A sealed control box rides behind a water cannon's turning head. This part is its front wall and its only support. Datum: pan axis and worm wheel's mid-plane, on the head's flat rear face; x to the left, z up.

- Head: face from x -60 to 60, z -30 to 36; M6 threads at x ±40, z -21 and 24. Keep clear of a grease nipple at (0, 0) and a switch holder within x ±30, below z -12.
- Box cover: 224 x 150 mm, centred at (-102, 152), with a gasket; four M5 pillars on 196 x 122.
- M16 glands: x -177 to -52 in steps of 25, z 96; and (-197, 165). Vent M12 at (-166, 192).
- Circuit board: M3, 110 x 74 about (-123, 162). Radio: M4 at x -36, z 122 and 198. Lamp: M4 at x -155 and -85, z 216.
- 300 N push on the box; IP65.
- 100 a year.

The box hangs to one side and above its screws, so the plate is a bracket as well as a wall. I cut it from 9.53 mm 6061 by laser and tap it in a jig. The cores of the M3 and M4 threads, 2.5 and 3.3 mm, are too narrow for the laser in this thickness, so I drill them in the same jig. A folded bracket with a thin wall would need another sealed joint.

The upper part is 228 x 154 mm, 2 mm past the cover all round, for the gasket. A neck 116 mm wide comes down over the head's face, with a 25 mm radius where it meets the box. Its foot is forked: an opening 62 mm wide clears the switch holder, and a 20 mm slot above it clears the nipple.

A push of 300 N at the box's middle acts 128 mm above the upper screws. That is 38 N m, and about 25 MPa across the neck between the holes. It also acts 102 mm to the side, which twists the neck with 31 N m: about 10 MPa of shear, and about 30 MPa for the two together. Strength would allow thinner plate, but the box would shake more; how far it gives is still to be tested. The thickness also takes the full 8 mm thread of the M16 x 1.5 glands, five turns, so they need no nuts inside.

The four M3 threads, the four M4 threads and the pillars' four screw holes all go right through into the box. Thread lock seals the M4 screws, thread sealant the glands and the circuit board's standoffs, and a bonded seal under the head each M5 screw. Set dry, the standoffs would let water in along the M3 threads, and the box would miss IP65. When the board comes out, a spanner must hold each standoff while its screw is undone, or the sealant breaks.

The model, in CadQuery:

```python
"""Box plate. x is the brief's x and y is its z; z points forward, from the cover's gasket at 0 to the head's rear face at 9.53."""

import cadquery as cq

T10 = 9.53
CLEAR = {3: 3.4, 4: 4.5, 5: 5.5, 6: 6.6, 8: 9, 10: 11, 12: 13, 16: 18}  # clearance holes
BOARDS = {"Controller board": (160, 100), "Monitor board": (120, 84)}
BOARD_HOLES = {name: (w - 10, h - 10) for name, (w, h) in BOARDS.items()}
HOUSING_Z = (-30, 36)
SENSOR_SCREW = (21, -21)
BOX_SCREWS = [(s * 40, z) for s in (-1, 1) for z in (24, -21)]
BOX, BOX_AT, BOX_RIM = (224, 150, 66), (-102, 152), 2
PILLARS, BOX_NECK = (196, 122), (116, 25)  # the plate's neck covers the housing's face: width, radius into the box
BOX_GLANDS = {**{name: (-177 + 25 * k, 96) for k, name in enumerate(("supply", "camera", "tilt motor", "actuator", "tilt limits", "pan limits"))}, "lamp": (-197, 165)}
BOX_VENT = (-166, 192)
BOX_BOARD_AT, RADIO_AT, RADIO_HOLES = (-123, 162), (-36, 160), (0, 76)
LAMP_SCREWS = [(-155, 216), (-85, 216)]


def outline(*corners):
    """A plate T10 thick from corners (x, y, radius)."""
    body = cq.Workplane("XY").polyline([c[:2] for c in corners]).close().extrude(T10)
    for x, y, radius in corners:
        body = body.edges("|Z").edges(cq.selectors.NearestToPointSelector((x, y, T10 / 2))).fillet(radius)
    return body


def grid(pattern, middle=(0, 0)):
    return sorted({(middle[0] + i * pattern[0] / 2, middle[1] + j * pattern[1] / 2) for i in (-1, 1) for j in (-1, 1)})


(x, y), w, h = BOX_AT, BOX[0] + 2 * BOX_RIM, BOX[1] + 2 * BOX_RIM
left, right, low, top, neck, foot = x - w / 2, x + w / 2, y - h / 2, y + h / 2, BOX_NECK[0] / 2, HOUSING_Z[0]
fork = [(SENSOR_SCREW[0] + 10, foot, 3), (SENSOR_SCREW[0] + 10, SENSOR_SCREW[1] + 10, 6), (10, SENSOR_SCREW[1] + 10, 3), (10, 10, 9)]  # round the sensor plate and the grease nipple
plate = outline((left, low, 3), (-neck, low, BOX_NECK[1]), (-neck, foot, 6), *[(-u, v, r) for u, v, r in fork], *fork[::-1], (neck, foot, 6), (neck, HOUSING_Z[1], 10),
                (right, low + 30, 10), (right, top, 3), (left, top, 3))
for d, places in ((CLEAR[6], BOX_SCREWS), (CLEAR[5], grid(PILLARS, BOX_AT)), (16, list(BOX_GLANDS.values())), (12, [BOX_VENT]),
                  (3, grid(BOARD_HOLES["Monitor board"], BOX_BOARD_AT)), (4, grid(RADIO_HOLES, RADIO_AT) + LAMP_SCREWS)):  # M3 and M4 go through into the box: standoffs in thread sealant, screws in thread lock
    plate = plate.cut(cq.Workplane("XY").pushPoints(places).circle(d / 2).extrude(T10))

result = plate
```
